An operator's console swings on a vertical steel spindle of 35 mm diameter, and this part holds the spindle's two bronze bushes. Taking its lower end as datum, the part stands on a 6 mm steel plate, in which three 6.6 mm holes on an 85 mm circle surround the spindle's collar. The bushes are 42.08 mm in outside diameter and 20 mm long; one goes in from each end, up to a flange 3 mm thick. The spindle's thread for the upper nut begins 74 mm up. Someone leaning on the keyboard shelf brings a tilting moment of about 300 N m. The swing is slow and by hand, in a dusty workshop. 600 are needed a year.

The tilting moment goes through the bushes as a pair of forces, so they should be far apart. The housing is 70 mm long, which puts their middles 50 mm apart and still ends 4 mm below the thread. Each bush then takes 300 / 0.05 = 6 kN, or 8.6 MPa on 35 x 20 mm, which bronze stands at this speed.

All its faces are round, so I turn it from bar. Free-cutting steel suits the amount of metal removed. The bore of 42 mm runs straight through, so both bushes line up, and they press in 0.08 mm tight. The body is 60 mm in diameter, leaving a 9 mm wall.

The flange is 104 mm wide and 10 mm thick, tapped right through for three M6. Tilting about its rim, the farthest screw takes at most 300 / 0.0945 = 3.2 kN. Zinc plating protects the outside, and the bore stays bare for the press fit.

The model, in OpenSCAD:

```openscad
// Swivel housing. Z = 0 is the top of the spindle's collar, 3 mm below the housing's lower end.

$fn = 180;

HOUSING_D = 60;
HOUSING_FLANGE = 104;
HOUSING_Z = [3, 73];
BUSH_D = 42;
SWIVEL_CIRCLE = 85;
SWIVEL_SCREW_D = 6;
FLANGE_T = 10;
eps = 0.01;

HOUSING_PROFILE = [
    [HOUSING_FLANGE / 2, HOUSING_Z[0]],
    [HOUSING_FLANGE / 2, HOUSING_Z[0] + FLANGE_T],
    [HOUSING_D / 2, HOUSING_Z[0] + FLANGE_T],
    [HOUSING_D / 2, HOUSING_Z[1] - 1],
    [HOUSING_D / 2 - 1, HOUSING_Z[1]]
];

// Tapped holes, right through the flange.
module swivel_screw_holes() {
    for (a = [0 : 120 : 240])
        rotate([0, 0, a])
            translate([SWIVEL_CIRCLE / 2, 0, HOUSING_Z[0] - eps])
                cylinder(d = SWIVEL_SCREW_D, h = FLANGE_T + 2 * eps);
}

module swivel_housing() {
    low = HOUSING_Z[0];
    high = HOUSING_Z[1];
    r = BUSH_D / 2;
    difference() {
        rotate_extrude()
            polygon(concat(
                [[r, low + 0.5], [r + 0.5, low]],
                HOUSING_PROFILE,
                [[r + 0.5, high], [r, high - 0.5]]
            ));
        swivel_screw_holes();
    }
}

swivel_housing();
```
